When a scooter's damper reaches full extension, a steel plate on its rod strikes the seal head. This part softens the blow.
- It sits on the head's flat inner face, the datum, in a 20 mm bore and round a boss 14.5 mm across and 3.4 mm high.
- The plate is 19 mm across. It rests 4.0 mm from the datum and must already be lightly held there, without rattle.
- In a hard blow, up to 6,000 N, the plate travels on until it meets the boss. The part must not fill its room before that.
- With the plate at rest on it, oil must still pass between the boss and the bore wall, through at least 4 mm².
- It must stay on the head by itself, in damper oil, from -10 °C to the heat of hard riding.
- Quantity: 20,000 a year.

Rubber-like materials change shape but not volume, so the room decides the form. When the plate meets the boss, 507 mm³ is left between boss and bore. The cushion has about 410 mm³, or 81%.

It is a ring of 98 Shore A polyurethane with a 15 mm bore, 4.4 mm high. The plate squeezes it by 0.4 mm at rest and by 1 mm, or 23%, in a hard blow. Only the foot, 1.2 mm high and 20.3 mm across, is tight in the bore and holds it in place. Above that it is 18 mm across and can bulge.

Three grooves, 2 mm wide and 1.5 mm deep, cross the face under the plate and keep the oil's path open.

It is injection moulded and parted at the plain foot face. The foot is the widest part and the grooves open the other way, so there is no undercut.

The model, in CadQuery:

```python
"""Top-out cushion."""

import cadquery as cq

BORE = 20
CUSHION_BORE = 15
CUSHION_T = 4.4
VENT_W = 2
VENT_DEPTH = 1.5
CUSHION_D, CUSHION_FOOT = 18, 1.2  # only its foot is tight in the bore, so that the rest has room to bulge

cushion = (
    cq.Workplane("XY")
    .circle((BORE + 0.3) / 2)
    .circle(CUSHION_BORE / 2)
    .extrude(CUSHION_FOOT)
    .faces(">Z")
    .workplane()
    .circle(CUSHION_D / 2)
    .circle(CUSHION_BORE / 2)
    .extrude(CUSHION_T - CUSHION_FOOT)
)

# vents keep the bleed open at full extension
cushion = (
    cushion.faces(">Z")
    .workplane()
    .polarArray(BORE / 2, 0, 360, 3)
    .rect(BORE / 2, VENT_W)
    .cutBlind(-VENT_DEPTH)
)

result = cushion
```
